Twelve teeth with their coils need an outer ring that closes the magnetic path and sits fast in an aluminium housing. This part is one layer of that ring; the layers stack to 70 mm.
- Teeth: 30° apart, 9 mm wide, tips at radius 53.52 mm, to be gripped without play. The ring goes on along the axis, after the coils.
- Coil formers: behind each tooth a flat back, 27 mm wide, at 52.45 mm from the axis, falling to 52.33 mm at its edges.
- Housing: bore 117.82 mm at 20 °C, heated to 180 °C for assembly. The fit must hold 28.7 N m at 110 °C.
- Each tooth's flux splits to both sides.
- A fixture must find the teeth's angle from outside.
- 2.78 million a year, handled as finished stacks.

The inside is a twelve-sided opening with flats 52.5 mm from the axis, because the coil formers have flat backs. Its corners are rounded at 6 mm. A notch 8.98 mm wide and 1 mm deep in each flat grips a tooth tip with 0.02 mm of interference.

The rim is 118 mm, held to +0.11/0. That is 0.18 to 0.29 mm larger than the housing's bore. The aluminium gains about 0.12 mm on the steel at 110 °C, so the fit stays tight. At 180 °C the bore opens by about 0.43 mm and the stack drops in.

Half a tooth's flux needs 4.5 mm of yoke, and there are 4.9 mm midway between two teeth. One groove in the rim, 3 mm wide and 1 mm deep, gives the fixture its angle and still leaves 4.5 mm.

The sheets are 0.5 mm electrical steel, stamped. Six half-sheared dimples lock them into a stack in the die.

The model, in FreeCAD:

```python
"""Yoke lamination."""

import FreeCAD as App
import Part
from FreeCAD import Vector
from math import cos, radians, sin

STATOR_D = 118
TOOTH_FIT = 0.02
SLOTS = 12
SHEET_T = 0.5
TOOTH_PITCH = 360 / SLOTS
TOOTH_ANGLES = [TOOTH_PITCH * (k + 0.5) for k in range(SLOTS)]
TOOTH_W = 9
YOKE_U = 52.5
TOOTH_TIP_U = 53.5
YOKE_R = 6
CLOCK_W, CLOCK_DEPTH = 3, 1  # a groove behind a tooth clocks the stator on the shrinking fixture
DIMPLE_D, DIMPLE_H, DIMPLE_FIT = 2, 0.25, 0.01  # half-sheared dimples lock each sheet to the next in the die
YOKE_DIMPLE_R = 56.2


def polar(r, angle):
    return Vector(r * cos(radians(angle)), r * sin(radians(angle)), 0)


def ring_of(r, angles):
    return [polar(r, a) for a in angles]


YOKE_DIMPLES = ring_of(YOKE_DIMPLE_R, TOOTH_ANGLES[1::2])


def round_corners(solid, r):
    """Fillets the upright edges of a sheet-thick prism."""
    return solid.makeFillet(r, [e for e in solid.Edges if e.BoundBox.ZLength > SHEET_T / 2])


def radial_box(u, length, width, angle):
    """A sheet-thick box centred at radius u, turned to an angle."""
    box = Part.makeBox(length, width, SHEET_T, Vector(u - length / 2, -width / 2, 0))
    return box.rotated(Vector(0, 0, 0), Vector(0, 0, 1), angle)


def yoke():
    """A flat behind each bobbin, with a notch that keys the tooth's tip."""
    corner_r = YOKE_U / cos(radians(TOOTH_PITCH / 2))
    corners = ring_of(corner_r, [TOOTH_PITCH * k for k in range(SLOTS)])
    polygon = Part.Face(Part.makePolygon(corners + corners[:1]))
    inside = round_corners(polygon.extrude(Vector(0, 0, SHEET_T)), YOKE_R)
    notches = [
        radial_box(YOKE_U, 2 * (TOOTH_TIP_U - YOKE_U), TOOTH_W - TOOTH_FIT, a)
        for a in TOOTH_ANGLES
    ]
    clock = round_corners(
        radial_box(STATOR_D / 2, 2 * CLOCK_DEPTH, CLOCK_W, TOOTH_ANGLES[0]), SHEET_T / 2
    )
    disc = Part.makeCylinder(STATOR_D / 2, SHEET_T)
    return disc.cut(inside.multiFuse(notches)).cut(clock).removeSplitter()


def cylinders(points, d, z, height):
    return [Part.makeCylinder(d / 2, height, p + Vector(0, 0, z)) for p in points]


sheet = yoke()
sheet = sheet.cut(cylinders(YOKE_DIMPLES, DIMPLE_D, 0, DIMPLE_H))
sheet = sheet.fuse(cylinders(YOKE_DIMPLES, DIMPLE_D + DIMPLE_FIT, SHEET_T, DIMPLE_H))

result = sheet.removeSplitter()
Part.show(result)
```
